Customers of a pneumatic gripper may fit an 8 mm inductive switch, 30 mm long or more, upright against each end of its body, and this part clamps it there or simply covers the place when there is none. The body offers a flat seat 28.2 wide, sunk 3 mm into its end and reaching from its lower edge (z = 0) to z = 47 with 5.5 mm corners, and two M4 threads 8 deep at y = ±9, z = 30. The switch's axis stands 3.5 mm out from the seat, in a shallow groove of 8.2 mm diameter; its top end stops at z = 56.5, and below z = 20 the groove widens to 11 mm diameter, as room for the M8 cable socket of a plug-in type. A flange overhangs the seat by 38 mm from z = 48 upward. Chips and coolant oil are about, and the year's need is 600.

With no switch it should lie flat, and with one it should press the barrel, so it becomes a saddle. It is a block 28 wide, 41 high and 11 thick, milled from flat 7075-T6 bar in two set-ups and black anodised.

The groove is 10 wide and 7.0 deep. A fitted barrel stands 7.4 out from the seat, so the block rides 0.4 mm off it and the screws pull it onto the switch. A 30 mm switch reaches down to z = 26.5, which gives 15 mm of grip. The screws must be tightened only lightly then, to 0.1 N m, because the seat stops the block only after a squeeze of 0.4 mm, which is too late for the barrel.

At the bottom the groove widens to 11 and deepens to 9 for a cable socket. The M4 heads sink into 4.5 deep counterbores, and the outer edges are rounded R4.

The model, in FreeCAD:

```python
"""Sensor holder. The origin is on its inner face at mid-height, 21 above the body's lower edge; x points away from the seat."""

import FreeCAD as App
import Part
from FreeCAD import Vector

BASE_L = 200
EDGE = 0.5  # the block starts this far above the body's lower edge
HOLDER_W, HOLDER_OUT, HOLDER_R = 28, 8, 4
HOLDER_IN = 3
HOLDER_H = 41
HOLDER_T, HOLDER_X = HOLDER_IN + HOLDER_OUT, BASE_L / 2 - HOLDER_IN
SENSOR_X, SENSOR_D, SENSOR_HOLE, SADDLE_W, NIP = 100.5, 8, 8.2, 10, 0.4
CRADLE = HOLDER_X - (SENSOR_X - SENSOR_HOLE / 2)  # the sensor hole runs on through the seat's floor
SADDLE_DEPTH = SENSOR_D - CRADLE - NIP
SOCKET_D, SOCKET_H = 11, 20  # room for the M8 cable socket of a plug-in switch
SOCKET_DEPTH = SENSOR_X + SOCKET_D / 2 - HOLDER_X
HOLDER_SCREW_Y = 9
HOLDER_SCREW_Z = 30
M4_HOLE = 4.5
HOLDER_BORE, HOLDER_BORE_DEPTH = 7.5, 4.5
HOLDER_Z = EDGE + HOLDER_H / 2


def arch(a, b, top, c, d):
    """A face with straight legs a-b and c-d, an arc from b over top to c, and a straight foot."""
    return Part.Face(Part.Wire([
        Part.makeLine(a, b),
        Part.Arc(b, top, c).toShape(),
        Part.makeLine(c, d),
        Part.makeLine(d, a),
    ]))


holder = Part.makeBox(HOLDER_T, HOLDER_W, HOLDER_H, Vector(0, -HOLDER_W / 2, -HOLDER_H / 2))
r = SADDLE_W / 2
x, z = SADDLE_DEPTH - r, -HOLDER_H / 2
saddle = arch(
    Vector(0, -r, z), Vector(x, -r, z), Vector(SADDLE_DEPTH, 0, z), Vector(x, r, z), Vector(0, r, z)
).extrude(Vector(0, 0, HOLDER_H))
holder = holder.cut(saddle)
outer_edges = [
    e for e in holder.Edges
    if e.CenterOfMass.x > HOLDER_T - 0.01 and abs(e.CenterOfMass.z) < 0.01
]
holder = holder.makeFillet(HOLDER_R, outer_edges)

# room for a cable socket
r = SOCKET_D / 2
z = SOCKET_H - HOLDER_Z
socket = arch(
    Vector(0, -r, -HOLDER_Z), Vector(0, -r, z), Vector(0, 0, z + r), Vector(0, r, z), Vector(0, r, -HOLDER_Z)
).extrude(Vector(SOCKET_DEPTH, 0, 0))
holder = holder.cut(socket)

for y in (-HOLDER_SCREW_Y, HOLDER_SCREW_Y):
    place = Vector(HOLDER_T, y, HOLDER_SCREW_Z - HOLDER_Z)
    for d, depth in ((HOLDER_BORE, HOLDER_BORE_DEPTH), (M4_HOLE, HOLDER_T)):
        holder = holder.cut(Part.makeCylinder(d / 2, depth, place, Vector(-1, 0, 0)))

result = holder.removeSplitter()
Part.show(result)
```
